Grip is this part's whole job: it is the tread of a small driven wheel under an indoor toy, and must pass on 0.09 N while only 0.15 N presses it to a hard floor. The wheel's hub is 10 mm across and 3 mm wide, with a ridge round its middle, 0.3 mm high and 1.4 mm wide at its foot. The axle lies 7.0 mm above the floor, and the wheel turns in an opening 14.8 mm long and 3.8 mm wide. The fork of a sliding link, which works the legs, passes 0.25 mm from the wheel's inner side. A child's push may load one wheel with 21 N. There are two to a toy, 240,000 a year.

Passing on 0.09 N under 0.15 N takes a friction coefficient of 0.6. Hard plastic gives about half of that on a smooth floor, so the tread is a soft TPE, moulded as a separate ring.

The axle's height sets the outside at 14 mm, and the width matches the hub's 3 mm, which leaves 0.4 mm at each side of the opening, and 0.25 mm to the link's fork. The bore is 9.7 mm, so the ring is stretched by 3% and grips the hub without glue. A groove inside takes the hub's ridge and keeps the tyre from walking off sideways in a spin.

The mould's core has a matching ridge. TPE is elastic enough to be stripped over it, so no moving core is needed. The outer edges are rounded by 0.6 mm. The gate sits on the side wall, where its mark does not touch the floor. But the ring goes on either way round, and on a flat side wall a gate stub more than 0.25 mm high can rub on the link's fork. So the gate is sunk in a dimple 1 mm across and 0.5 mm deep, and its stub clears the fork up to a height of 0.75 mm. The side wall's flat is 1.55 mm wide, and the dimple lies 0.05 mm inside its outer edge, where it leaves 0.5 mm of TPE toward the bore.

The part in OpenSCAD (millimetres):

```openscad
// Tyre.

$fn = 96;

WHEEL_D = 14;
TYRE_BORE = 9.7;
TYRE_W = 3;
BEAD_H = 0.3;
BEAD_W = 1.4;
DIMPLE_X = 5.85;  // sinks the gate's stub
DIMPLE_D = 1;
DIMPLE_DEPTH = 0.5;
FILLET_R = 0.6;
eps = 0.01;

// The profile of the ridge round the hub that keeps the tyre on, or of its groove in the tyre.
module bead(d) {
    polygon([
        [d / 2 - BEAD_H, TYRE_W / 2 - BEAD_W],
        [d / 2 + BEAD_H, TYRE_W / 2],
        [d / 2 - BEAD_H, TYRE_W / 2 + BEAD_W]
    ]);
}

module tyre() {
    difference() {
        rotate_extrude()
            difference() {
                offset(r = FILLET_R) offset(delta = -FILLET_R)
                    square([WHEEL_D / 2, TYRE_W]);
                translate([0, -eps])
                    square([TYRE_BORE / 2, TYRE_W + 2 * eps]);
                bead(TYRE_BORE);
            }
        // the gate's dimple, so that its stub clears the link's fork either way round
        translate([DIMPLE_X, 0, TYRE_W - DIMPLE_DEPTH])
            cylinder(d = DIMPLE_D, h = DIMPLE_DEPTH + eps);
    }
}

tyre();
```
